- Takes water from a pump's outlet up to a rubber hose.
- Datum: the bottom of a weld socket on the pump's screwed union. The socket is horizontal, opens to the rear, and is 7.4 mm deep.
- The hose connector above has a weld socket that opens downward, 10 mm deep. Its bottom lies 53.4 mm behind the datum and 81 mm above it, in the same upright plane.
- Both sockets have a bore of 22.1 mm.
- For service the union is undone and the pipe, with its connector, is drawn straight down out of the hose.
- 45 L/min; 6 bar at worst; tap water, deionised water or 15% glycol.
- 2,000 a year.

One bend between two weld sockets is enough, so the pipe is a single piece of 22 × 1 mm stainless tube, passivated against the water. A welded elbow would add two joints in the same short space.

The rearward leg sets the bend. Of its 53.4 mm, 7.4 must stay straight inside the union's socket, so no radius above 46 mm fits. I use 44 mm, twice the tube's diameter, which leaves 9.4 mm straight. The upright leg keeps 37 mm straight, of which 10 enter the hose connector. That leg is vertical, so the whole pipe can be drawn down out of the hose.

At 45 L/min the 20 mm bore gives 2.4 m/s. Strength is no issue: 6 bar puts 0.6 × 20 / 2 = 6 MPa into the wall.

The part in OpenSCAD (millimetres):

```openscad
/* Delivery pipe. With its union undone it draws down out of the hose.
   The origin is the whole machine's; the brief's datum lies at (98.5, 99.4, 331), with +y to the front and +z up. */

$fn = 192;

DRAIN_X = 98.5;
NEAR_Y = 46;
WATER = [22, 1, 44];  // diameter, wall, bend radius
PUMP_X = DRAIN_X;
PUMP_Y = 190;
PUMP_Z = 156;
STAGE_H = 24;
STAGES = 4;
CASING_H = 52;
HEAD_FOOT = CASING_H + STAGES * STAGE_H;
BOSS_R = 70;
OUTLET_RISE = 27;
DELIVERY_Z = 412;
UNION_COLLAR = [17.6, 20.6];
eps = 0.01;

union_y = PUMP_Y - BOSS_R - UNION_COLLAR[1];
outlet_z = PUMP_Z + HEAD_FOOT + OUTLET_RISE;

// A round bar through one right-angle bend, centred on the bend's axis:
// one leg runs along +x, the other along +y.
module bent_rod(d, radius, legs, over = 0) {
    rotate([0, 0, 180])
        rotate_extrude(angle = 90)
            translate([radius, 0])
                circle(d = d);
    translate([-eps, -radius, 0])
        rotate([0, 90, 0])
            cylinder(d = d, h = legs[0] + eps + over);
    translate([-radius, -eps, 0])
        rotate([-90, 0, 0])
            cylinder(d = d, h = legs[1] + eps + over);
}

module bent_tube(size, legs) {
    difference() {
        bent_rod(size[0], size[2], legs);
        bent_rod(size[0] - 2 * size[1], size[2], legs, over = 1);
    }
}

bend_y = NEAR_Y + WATER[2];
bend_z = outlet_z + WATER[2];

translate([PUMP_X, bend_y, bend_z])
    rotate([90, 0, 90])
        bent_tube(WATER, [union_y - bend_y, DELIVERY_Z - bend_z]);
```
